- Two of these hold a drone's pilot camera, one at each side. The camera is 19 mm wide, weighs about 7 g and turns between them; friction keeps its angle.
- Datum: the tilt axis. An M2 screw passes through here into the camera, with a 5 mm wave washer under its head pressing 60 N.
- The plate lies in a recess 2 mm deep in a metal hoop and must end flush with the hoop's inner face.
- The recess runs from 4 mm ahead of the axis to 18 mm aft, and from the floor plate, 19 mm below the axis, up to 4.5 mm above it. Its floor is only the hoop's rear and lower rails, 4 to 5.5 mm wide. The rest is an open window, to 17 mm ahead of the axis and 13 mm above; its rear edge passes 2.7 mm behind the axis, and the washer and the screw's head lie in it.
- The hoop has M2 threads at 12.4 mm aft, 7.4 below and at 5 mm aft, 16.2 below.
- Vibration and outdoor dust. 4,000 a year.

The recess sets the thickness: 2 mm of laminate ends flush, so the two plates stand exactly one camera width apart. Phenolic laminate is stiff and light, and a flat profile can be routed from sheet without tooling.

The washer squeezes the plate directly against the camera's side, so the 60 N doesn't bend it. Friction under the two washers alone gives about 2 x 60 x 0.2 x 1.8 mm = 43 N mm. A 7 g camera whose weight sits 5 mm off the axis needs 0.34 N mm, so even a hard jolt leaves the angle alone.

The outline follows the hoop's rear and lower rails, where the two screws hold it, and reaches forward into the window round the pivot. All holes are 2.2 mm, clear for M2. Three further holes of that size lie near the pivot.

The model, in build123d:

```python
"""Camera plate, lying flat: x points aft and y up. The tilt axis is at x = -76, y = 25, not at the origin."""

import math
from build123d import *

M2_CLEAR = 2.2
CAMERA_Y = -76
CAMERA_Z = 25
CHEEK_T = 2
CHEEK_OUTLINE = [(-58, 6.2, 1), (-58, 16.8, 2), (-67, 23.2, 4), (-70, 29.2, 1), (-77, 29.2, 1.5), (-78.5, 33.5, 1.5), (-83, 32, 2), (-82.5, 27.5, 3), (-85, 23, 3), (-82, 18, 3), (-79, 16, 2), (-78, 6.2, 1)]
CHEEK_SCREWS = [(-63.6, 17.6), (-71, 8.8)]
CHEEK_SPARE_HOLES = [(-81, 22.5), (-80, 29.5), (-76.5, 20)]


def rounded(corners):
    """A polygon of (x, y, radius) corners."""
    turn = sum(a[0] * b[1] - a[1] * b[0] for a, b in zip(corners, corners[1:] + corners[:1]))
    with BuildSketch() as shape:
        Polygon(*[c[:2] for c in corners[::1 if turn > 0 else -1]], align=None)
        for radius in sorted({c[2] for c in corners} - {0}):
            fillet([v for v in shape.vertices() if any(r == radius and math.dist((x, y), (v.X, v.Y)) < 1e-4 for x, y, r in corners)], radius)
    return shape.sketch


with BuildPart() as plate:
    extrude(rounded(CHEEK_OUTLINE), CHEEK_T)
    with Locations((CAMERA_Y, CAMERA_Z), *CHEEK_SCREWS, *CHEEK_SPARE_HOLES):
        Hole(M2_CLEAR / 2)

result = plate.part
```
